What the tube does: it is the former on which a reactor coil is wound, and the main insulation between that coil and the earthed core.

- Inside: a limb 46 wide x 40 deep, with a 25 x 2 mm steel strap centred on its front and back, so 44 mm over the straps. Strips 3 mm thick are driven in between straps and tube to hold the coil.
- Height datum: the lower insulating barriers, on which the tube stands. The upper barriers are 115 mm above. The tube must not stop the top yoke from settling on its spacers.
- Outside: rectangular copper wire, 3.15 mm thick, wound under tension from 11 to 98 mm height.
- Test voltage 2.2 kV for a minute; class H heat.
- The finished unit is dipped in varnish and baked.
- 6,000 a year.

Aramid paper, wound and glued on a mandrel, stands class H heat and takes up varnish. It gives an even wall with no seam to split.

The bore is 49 x 49.9 mm. Across the limb that leaves 1.5 mm a side for an easy drop over the core. Front to back, limb, straps and strips add up to 50 mm, so the strips go in 0.05 mm tight on each side.

The wall is 1.5 mm, so the 2.2 kV test puts about 1.5 kV/mm on it, a modest stress for this paper. Corners are 8 mm inside and 9.5 mm outside, about three times the wire's thickness, so the wire lies down without a sharp kink.

At 114 mm high, the tube stands 11 mm beyond the turns below and 16 mm above, which lengthens the surface path to the core. It stops 1 mm short of the upper barriers, so the spacers take the yoke.

CAD program (build123d, mm):

```python
"""Coil tube."""

from build123d import *

STACK = 40
STRAP_T = 2
CLAMP_Y = STACK / 2 + STRAP_T
WEDGE_T = 3
WEDGE_GRIP = 0.05  # driven in tight; the fitter takes thicker or thinner strip where a tube needs it
TUBE_W, TUBE_D, TUBE_R, TUBE_T = 49, 2 * (CLAMP_Y + WEDGE_T - WEDGE_GRIP), 8, 1.5  # bore and wall
TUBE_H = 114

with BuildPart() as tube:
    with BuildSketch():
        RectangleRounded(TUBE_W + 2 * TUBE_T, TUBE_D + 2 * TUBE_T, TUBE_R + TUBE_T)
        RectangleRounded(TUBE_W, TUBE_D, TUBE_R, mode=Mode.SUBTRACT)
    extrude(amount=TUBE_H)

result = tube.part
```
